Three toy gears form a train on a board, and a child turns any one of them with a finger. This is the middle one, which meshes with both neighbours.

From its own centre:
- A 12-tooth gear of 28.8 mm pitch radius lies 52.8 mm away.
- An 8-tooth gear of 19.2 mm pitch radius lies 43.2 mm away.
- Both have round tooth tips of 3.1 mm radius, standing 4.5 mm outside the pitch circle, and round roots of 3.5 mm radius, 5.7 mm inside it.

It sits on a wooden pin, 8 mm in diameter and 9 mm long above its shoulder, and turns with it. The train must run with 5 N at the finger, despite paint and damp. The gear must stay on under a 90 N pull. 20,000 a year.

Both centre distances leave a pitch radius of 24 mm: 52.8 − 28.8, and 43.2 − 19.2. At the neighbours' tooth spacing that is 10 teeth.

I repeat their tooth form, with 3.1 mm tips and 3.5 mm roots. The gear is 57 mm across, and a tip stays 1.2 mm clear of the opposite root, which leaves room for paint and swelling. A router cutter can follow the round roots.

Solid wood would have short grain in some of the teeth, and those would snap off. Plywood has crossed plies, and a 9 mm sheet matches the pin's length. The 8.1 mm bore is glued to the pin: 90 N over π × 8 × 9 = 226 mm² is 0.4 MPa.

The upper edges are rounded by 1 mm for the fingers. The lower face stays flat to sit on the pin's shoulder.

The part in CadQuery (millimetres):

```python
"""Medium gear."""

import cadquery as cq
from math import asin, atan2, cos, hypot, radians, sin

PLY = 9  # thickness of the plywood sheet
EDGE = 1
MODULE, ADDENDUM, DEDENDUM, TIP_R, ROOT_R = 4.8, 4.5, 5.7, 3.1, 3.5
MEDIUM = 10
GEAR_BORE = 8.1


def tangent(a, b):
    """The ends of the straight that leads from arc a to arc b."""
    way = atan2(b[1] - a[1], b[0] - a[0]) - asin((b[2] - a[2]) / hypot(b[0] - a[0], b[1] - a[1]))
    return [(x + r * sin(way), y - r * cos(way)) for x, y, r in (a, b)]


def gear_outline(teeth):
    """A tooth points along x."""
    pitch_r, arcs = MODULE * teeth / 2, []
    for k in range(2 * teeth):
        centre, r = (pitch_r - DEDENDUM + ROOT_R, -ROOT_R) if k % 2 else (pitch_r + ADDENDUM - TIP_R, TIP_R)
        arcs.append((centre * cos(radians(k * 180 / teeth)), centre * sin(radians(k * 180 / teeth)), r))

    straights = [tangent(a, b) for a, b in zip(arcs, arcs[1:] + arcs[:1])]
    outline = cq.Workplane("XY").moveTo(*straights[0][0])
    for (_, end), (x, y, r), (start, _) in zip(straights, arcs[1:] + arcs[:1], straights[1:] + straights[:1]):
        crest = 1 + r / hypot(x, y)  # the middle of the arc lies on the ray through its centre
        outline = outline.lineTo(*end).threePointArc((x * crest, y * crest), start)
    return outline.close()


teeth = MEDIUM

result = (
    gear_outline(teeth)
    .extrude(PLY)
    .faces(">Z").edges().fillet(EDGE)
    .faces(">Z").workplane(origin=(0, 0, PLY)).hole(GEAR_BORE)
)
```
